End stops are needed for a sliding table that may run on when its drive fails. Two work side by side at each end of the travel.

- Energy: 102 kg at 0.5 m/s, shared by two, so about 6.4 J each.
- Mounting face: two plain holes, 5 mm in diameter and 5.5 mm deep, 9 mm apart. The point midway between them is the datum.
- The table first touches 12.5 mm from the mounting face. Along the line of the holes its flat striking face covers 12.5 mm toward the belt clamp and 13.5 mm the other way, and it covers 6.5 mm below and 7 mm above that line.
- A fixed ledge lies 8 mm above the datum, the top of a fixed rail 8.5 mm below it, and a moving belt clamp passes 14 mm to one side.
- Fitted by hand, without tools or adhesive.
- Dry halls, 10 to 40 °C, some grease.
- 8,000 a year.

Taking 6.4 J within half the 12.5 mm length means a mean force of 6.4 / 0.00625 = 1,024 N. On a block 18 × 12 mm that is about 5 N/mm², which suits an elastomer. TPU also stands grease, and at 8,000 a year a small injection mould pays.

The block lies wholly inside the striking face, 2 mm under the ledge and 2.5 mm above the rail. That is too little for it to bulge freely: pressed to half its length, its 2,400 mm³ need 2,400 / 6.25 = 384 mm² instead of 208, which is nearly 3 mm more on every side. It then presses on the ledge and the rail, and grows stiffer. Its sides taper by 1° to leave the mould. Two 3 mm cores, 9 deep from the front, thin the thickest section.

Two stems 5 mm long are moulded on at the 9 mm pitch, which also stops the block turning. Each has two ring barbs of 5.35 mm that are squeezed in the 5 mm holes, so the buffer is simply pushed in. The energy it really takes has to be tested, with the ledge and the rail in place.

The part in CadQuery (millimetres):

```python
"""Buffer. The ring barbs of its two stems are squeezed in drilled holes."""

import cadquery as cq

BUFFER_L = 12.5
LEAD, SMALL_LEAD = 0.5, 0.3  # they shape the barbs and the stems' tips
CORE_DRAFT = 1
BUFFER_W = 18
BUFFER_H = 12
BUFFER_R = 3
STEM_L = 5
STEM_ROOT = 4.8
STEM_PITCH = 9
BARB_D = 5.35
BARBS = 2
BUFFER_CORE = (3, 9)

root, crest, step, (core_d, core_l) = STEM_ROOT / 2, BARB_D / 2, STEM_L / BARBS, BUFFER_CORE
barb = [(crest, 3 * LEAD), (crest, 2 * SMALL_LEAD), (root, SMALL_LEAD), (root, 0)]
section = [
    (0, -STEM_L),
    (root - SMALL_LEAD, -STEM_L),
    *[(r, -k * step - down) for k in reversed(range(BARBS)) for r, down in barb],
    (0, 0),
]
stem = cq.Workplane("XZ").polyline(section).close().revolve(360, (0, 0, 0), (0, 1, 0))

buffer = (
    cq.Workplane("XY")
    .placeSketch(cq.Sketch().rect(BUFFER_H, BUFFER_W).vertices().fillet(BUFFER_R))
    .extrude(BUFFER_L, taper=CORE_DRAFT)
    .union(stem.translate((0, -STEM_PITCH / 2, 0)))
    .union(stem.translate((0, STEM_PITCH / 2, 0)))
)

core_y = (STEM_PITCH - core_d / 3) / 2
cores = (
    cq.Workplane("XY", origin=(0, 0, BUFFER_L))
    .pushPoints([(0, -core_y), (0, core_y)])
    .circle(core_d / 2)
    .extrude(-core_l, taper=CORE_DRAFT)
)

result = buffer.cut(cores)
```
